Joins a tractor's sliding carriage to the socket of its column, and keeps dust out of the slot between them.

- Datum: the column's axis, at the top of the carriage's neck. The neck is 44 mm along travel and 60 mm across, with four M6 threads at ±12 mm along and ±20 mm across.
- On top sits the socket: a 130 mm flange, 10.5 mm thick, with 9 mm holes at ±37 mm both ways for M8 x 20 screws with 1.6 mm washers. It needs a flat seat.
- The neck rises through a deck slot 58 mm long and 140 mm across. The deck's top is 0.7 mm below the neck's. The plate moves 40 mm each way across, and the slot must stay covered.
- A chassis wall stands 83 mm behind the axis.
- Load: 73 N m from a 25 kg coil 292 mm behind the column, and about 200 N when a crane lifts the tractor by its column.
- 200 a year.

Covering the slot sets the length. The slot ends 70 mm from the axis and the plate moves 40 mm, so it must reach 110 mm each way. At 226 mm it reaches 113 mm and overlaps by 3 mm at the end of travel. Its 158 mm along travel carries the whole flange and leaves 4 mm to the chassis wall.

The threads set the thickness. Washer and flange take 12.1 mm of the M8 screws, so 7.9 mm is left for the plate. 7.94 mm of S235 gives one diameter of thread, and the tips stay off the deck. Bending is small by comparison: the 73 N m pulls the M8 screws with about 1 kN, 15 mm outside the neck.

The M6 screws to the neck are countersunk, as the socket sits over them. The blank is laser-cut, then drilled and tapped. Paint is masked off the working faces.

The part in FreeCAD (millimetres):

```python
"""Saddle plate."""

import FreeCAD as App
import Part
from FreeCAD import Vector

SADDLE = (158, 226, 7.94)
SADDLE_SCREWS = [(x, y) for x in (-12, 12) for y in (-20, 20)]
SOCKET_BOLT = 37
CLEAR = {3: 3.4, 4: 4.5, 5: 5.5, 6: 6.6, 8: 9, 10: 11, 12: 13}
BOTH = (-1, 1)


def drill(shape, places, d, depth, lead_in=0):
    for x, y, z in places:
        shape = shape.cut(Part.makeCylinder(d / 2, depth, Vector(x, y, z - depth)))
        if lead_in:
            shape = shape.cut(Part.makeCone(d / 2, d / 2 + lead_in, lead_in, Vector(x, y, z - lead_in)))
    return shape


def countersink(shape, places, d, depth):
    """For an ISO 10642 head."""
    return drill(shape, places, CLEAR[d], depth, lead_in=round(1.12 * d - CLEAR[d] / 2, 2))


SOCKET_BOLTS = [(x * SOCKET_BOLT, y * SOCKET_BOLT) for x in BOTH for y in BOTH]

saddle = Part.makeBox(*SADDLE, Vector(-SADDLE[0] / 2, -SADDLE[1] / 2, 0))
corners = [e for e in saddle.Edges if e.BoundBox.ZLength > SADDLE[2] / 2]
saddle = saddle.makeFillet(2, corners)
saddle = countersink(saddle, [(x, y, SADDLE[2]) for x, y in SADDLE_SCREWS], 6, SADDLE[2])
saddle = drill(saddle, [(x, y, SADDLE[2]) for x, y in SOCKET_BOLTS], 8, SADDLE[2])

result = saddle
Part.show(result)
```
